In a granule spreader, one gear passes the motor's torque on to the disc shaft, turning freely between them. Please design it.

Both neighbours have 42 teeth of module 1, 20 degree pressure angle, 8 mm wide. Their centres are 91 mm apart, and this gear sits midway. It runs on a sealed ball bearing, 6 by 19 by 6 mm, on a fixed pin.

The motor gives 3 N m steadily and 4.5 N m at most, at 1,300 rpm. The case is closed but not tight, so fertiliser dust and damp will reach the teeth. Keep it light, since it flies. 30,000 a year.

Midway means 45.5 mm to each neighbour, and (42 + T) / 2 = 45.5 gives 49 teeth. The drive stays 1:1, and both shafts turn the same way.

At 4.5 N m the tooth force is 4.5 / 0.021 = 214 N. An idler's teeth are bent one way by the driver and the other way by the driven gear, but on 8 mm width that is only about 67 MPa. Damp fertiliser is the harder condition, so the material is stainless.

The 67 MPa leaves out the notch where a tooth meets its root, and in a sharp corner bending both ways starts cracks. So each root corner has a 0.3 mm radius, which holds the stress there to about 1.5 times as much, 100 MPa. The radius ends at 23.5 mm from the axis, and the neighbours' teeth touch only from 23.75 mm outward.

Cutting 49 teeth takes machine time on each piece. Pressing and sintering form them in one stroke, and the shape is a plain prism that suits the press. Seven 8 mm holes save weight and leave about 3 mm of metal toward the bore and the tooth roots.

The bore is pressed at 18.4 mm and reamed for a tight fit on the bearing, which lies within the gear's width.

The model, in FreeCAD:

```python
"""Idler gear."""

import FreeCAD as App
import Part
from FreeCAD import Vector
from math import acos, cos, degrees, hypot, pi, radians, sin, tan

PIN_PRESS = 0.03
IDLER_TEETH = 49
GEAR_Z = 102
GEAR_W = 8
ROOT_ROUND = 0.3  # the teeth are bent both ways, and a sharp root would crack
IDLER_BEARING = (6, 19, 6)


def polar(r, angle):
    return Vector(r * cos(radians(angle)), r * sin(radians(angle)), GEAR_Z)


def tooth_points(module, teeth, k, backlash=0.15):
    """Both involute flanks of tooth k, 20 degrees pressure angle."""
    pitch_r = module * teeth / 2
    base_r = pitch_r * cos(radians(20))

    def half_angle(r):
        angle = acos(min(base_r / r, 1))
        return degrees((pi / 2 - backlash) / teeth + tan(radians(20)) - radians(20) - tan(angle) + angle)

    radii = [pitch_r + module * f for f in (-1.25, -0.5, 0, 0.5, 1)]
    return ([polar(r, 360 * k / teeth - half_angle(r)) for r in radii],
            [polar(r, 360 * k / teeth + half_angle(r)) for r in reversed(radii)])


def gear_face(module, teeth):
    flanks = [flank for k in range(teeth) for flank in tooth_points(module, teeth, k)]
    edges = []
    for a, b in zip(flanks, [*flanks[1:], flanks[0]]):
        curve = Part.BSplineCurve()
        curve.interpolate(a)
        edges += [curve.toShape(), Part.LineSegment(a[-1], b[0]).toShape()]
    return Part.Face(Part.Wire(edges))


gear = gear_face(1, IDLER_TEETH).extrude(Vector(0, 0, GEAR_W))

# Of the upright edges, the root corners lie nearest the axis, two to a tooth
upright = [e for e in gear.Edges if abs(e.CenterOfMass.z - GEAR_Z - GEAR_W / 2) < 0.01]
upright.sort(key=lambda e: hypot(e.CenterOfMass.x, e.CenterOfMass.y))
gear = gear.makeFillet(ROOT_ROUND, upright[:2 * IDLER_TEETH])

bores = [(Vector(0, 0, GEAR_Z), IDLER_BEARING[1] - PIN_PRESS),
         *[(polar(16.5, 360 * k / 7), 8) for k in range(7)]]
for centre, d in bores:
    gear = gear.cut(Part.makeCylinder(d / 2, GEAR_W + 2, centre - Vector(0, 0, 1)))

result = gear
Part.show(result)
```
